- Carries a hinged ramp on which discs slide forward; 1,500 a year, indoors.
- Datum: the top of a drawer's dividing wall, under the middle of the hinge; y back, z up.
- The wall's flat top is about 125 wide, y −10 to 13.7 (from y 1 in the middle), with 3.4 holes at (±45, 6.5).
- Hinge axis at y 0, z 32. The ramp's dowels, 5 across, reach from x ±66.5 to ±69.7. Their flats, 3.6 apart, stand upright only with the ramp lifted 50° from its folded place. It works at 150° from there, and discs raise it back to about 120°.
- Working slope 30°, rising backward; flat underside 4.7 below the axis; side rails 3.4 wide inside x ±66.5.
- Folded forward, the rails' edges lie 9.5 below the axis.
- A 10 N push on one prong, 97 from the hinge, must do no harm.
- Room: x ±73, z 39; discs rise behind y 15.

Ears, rests and screw bosses in one piece call for a moulding. ABS with 2.2 mm walls and 1° of draft is stiff enough, and the body is hollow from below.

- **Ears:** slots, open at the top, narrow from 4.3 to 3.6 mm and lead the dowels in. A 5.3 mm hole is then drilled through both ears in line, so the mould needs no slides there. The dowels can leave only at 50° from the folded place, 70° beyond where discs raise the ramp.
- **Rests:** they stand 10.5 to 14 mm behind the hinge, directly under the rails. A 10 N push on a prong puts up to 10 × 97/13.2 = 74 N on one rest, or 74/(3.4 × 3.4) = 6 MPa. This spares the ramp's middle, but lifts the dowel against its ear with 64 N, which is to be tested.
- **Ledges:** a small one inside each ear's front end carries the folded ramp. Its front edge is only 10.6 mm from the hinge, so here a 10 N push on a prong puts 10 × 97/10.6 = 92 N on one ledge, or 92/(2.9 × 2.1) = 15 MPa, and lifts the dowel with 82 N. The ears' test must cover this too.
- **Fixing:** two bosses with 2.3 mm pilots take tapping screws from below. The rear skirt overhangs the dividing wall by 1.3 mm, and stands on it with 0.9 of its 2.2 mm.

The front face is hollowed to a 60 mm radius, 5 mm deep.

The part in FreeCAD (millimetres):

```python
"""Ramp bracket. The brief's datum lies at y = -77, z = 87 here."""

import math
import FreeCAD as App
import Part
from FreeCAD import Vector

BOSS_D = 5.8
BOSS_PILOT = 2.3
WALL, DRAFT = 2.2, 1
SLOPE, SHUT_OFF = math.tan(math.radians(DRAFT)), math.tan(math.radians(4))
DRAWER_HALF = 64
DIVIDER_TOP = 87
BRACKET_HALF, BRACKET_Y, BRACKET_TOP, BRACKET_STEP, BRACKET_SCREWS = 70.2, (-88, -78.5, -62), 112, 94, (45, -70.5)
HINGE_Y, HINGE_Z, EAR_TOP, EAR_FOOT = -77, 119, 124.5, 107
REST_Y = (HINGE_Y + 10.5, HINGE_Y + 14)  # the ramp leans on its rails, so that a push on a prong doesn't bend its waist
DOWEL_FLATS = 3.6
EAR_HOLE = 5.3
RAMP_HALF = 66.5
RAMP_BACK = -4.7
RAMP_RAIL = 3.4
RAMP_SLOPE = 30
RAMP_CHEEK_TOP = 9.5
NOTCH_R, NOTCH_DEEP = 60, 5
SIDES = (-1, 1)


def outline(*points):
    """A prism over the bracket's whole width, from its corners' y and z."""
    corners = [Vector(-BRACKET_HALF, y, z) for y, z in points]
    face = Part.Face(Part.makePolygon(corners + corners[:1]))
    return face.extrude(Vector(2 * BRACKET_HALF, 0, 0))


def drafted(x0, x1, y0, y1, z0, z1, inset=0, slope=SLOPE):
    """A block that narrows from z0 toward z1, so far inside the given limits."""
    x0, x1 = sorted((x0, x1))
    x0, x1, y0, y1 = x0 + inset, x1 - inset, y0 + inset, y1 - inset
    lean = slope * (z1 - z0)
    # a wedge narrows along y, so it is drawn lying down and then stood up
    wedge = Part.makeWedge(x0, z0, -y1, -y1 + lean, x0 + lean,
                           x1, z1, -y0, -y0 - lean, x1 - lean)
    return wedge.rotated(Vector(0, 0, 0), Vector(1, 0, 0), 90)


BRACKET_SPOTS = [(s * BRACKET_SCREWS[0], BRACKET_SCREWS[1]) for s in SIDES]


def bracket_form(inset=0):
    """The wall that carries the ramp; with an inset, the room in it."""
    (ledge, fore, aft), inner = BRACKET_Y, RAMP_HALF - RAMP_RAIL
    form = drafted(-inner, inner, fore, aft, DIVIDER_TOP, BRACKET_TOP - inset, inset)
    blocks = [drafted(-BRACKET_HALF, BRACKET_HALF, fore, aft, DIVIDER_TOP, EAR_FOOT - inset, inset)]  # the heels of the ramp's rails swing over its ends
    for s in SIDES:
        blocks.append(drafted(s * (inner - 0.6), s * BRACKET_HALF, ledge, aft, DIVIDER_TOP, EAR_FOOT - inset, inset))
    form = form.multiFuse(blocks).removeSplitter()
    notch = Part.makeCone(NOTCH_R + inset, NOTCH_R + inset + 30 * SLOPE, 30, Vector(0, fore + NOTCH_DEEP - NOTCH_R, DIVIDER_TOP))
    return form.cut(notch)


def bracket_steps():
    """Where the bracket overhangs the divider, its skirt is short."""
    return Part.makeCompound([
        drafted(s * (DRAWER_HALF - 5), s * (BRACKET_HALF + 5), BRACKET_Y[0] - 5, BRACKET_Y[2] + 5, DIVIDER_TOP, BRACKET_STEP, slope=SHUT_OFF)
        for s in SIDES
    ])


def bracket_moulding():
    ledge, fore, aft = BRACKET_Y
    slope, lean = math.radians(RAMP_SLOPE), SLOPE * (EAR_FOOT - DIVIDER_TOP)
    under_ramp = lambda y: HINGE_Z + RAMP_BACK / math.cos(slope) + (y - HINGE_Y) * math.tan(slope)

    # rests that set the ramp's slope; the ears brace them
    rests = [drafted(s * (RAMP_HALF - RAMP_RAIL - WALL), s * (RAMP_HALF + 1), *REST_Y, EAR_FOOT, EAR_TOP) for s in SIDES]
    bracket = bracket_form().multiFuse(rests).removeSplitter()
    bracket = bracket.cut(outline((aft - 8, under_ramp(aft - 8)), (aft, under_ramp(aft)), (aft, EAR_TOP + 1), (aft - 8, EAR_TOP + 1)))

    ears = [drafted(s * (RAMP_HALF + 0.2), s * (BRACKET_HALF - lean), ledge + lean, aft - lean, EAR_FOOT, EAR_TOP) for s in SIDES]
    bracket = bracket.multiFuse(ears).removeSplitter()
    ear_ends = [e for e in bracket.Edges if abs(e.CenterOfMass.z - EAR_TOP) < 0.01 and e.BoundBox.XLength > 1]
    bracket = bracket.makeFillet(3, ear_ends)

    # slots that lead the dowels in
    bracket = bracket.cut(outline(*[(HINGE_Y + s * w / 2, z) for s in SIDES for w, z in [(DOWEL_FLATS, HINGE_Z), (DOWEL_FLATS + 0.7, EAR_TOP)][::s]]))

    # ledges for the folded ramp
    ledges = [drafted(s * (RAMP_HALF - RAMP_RAIL), s * (RAMP_HALF + 1), ledge + lean, ledge + lean + WALL, EAR_FOOT, HINGE_Z - RAMP_CHEEK_TOP) for s in SIDES]
    bracket = bracket.multiFuse(ledges).removeSplitter()

    bracket = bracket.cut(bracket_form(WALL))
    bracket = bracket.cut(bracket_steps())

    spots = [Vector(x, y, DIVIDER_TOP) for x, y in BRACKET_SPOTS]
    bosses = [Part.makeCone(BOSS_D / 2, BOSS_D / 2 + 0.25, BRACKET_TOP - DIVIDER_TOP - 1, p) for p in spots]
    bracket = bracket.multiFuse(bosses).removeSplitter()
    for p in spots:
        bracket = bracket.cut(Part.makeCone(BOSS_PILOT / 2, BOSS_PILOT / 2 - 0.2, BRACKET_TOP - DIVIDER_TOP - WALL, p))
    return bracket


ear_holes = Part.makeCylinder(EAR_HOLE / 2, 2 * BRACKET_HALF, Vector(-BRACKET_HALF, HINGE_Y, HINGE_Z), Vector(1, 0, 0))
bracket = bracket_moulding().cut(ear_holes)

result = bracket.removeSplitter()
Part.show(result)
```
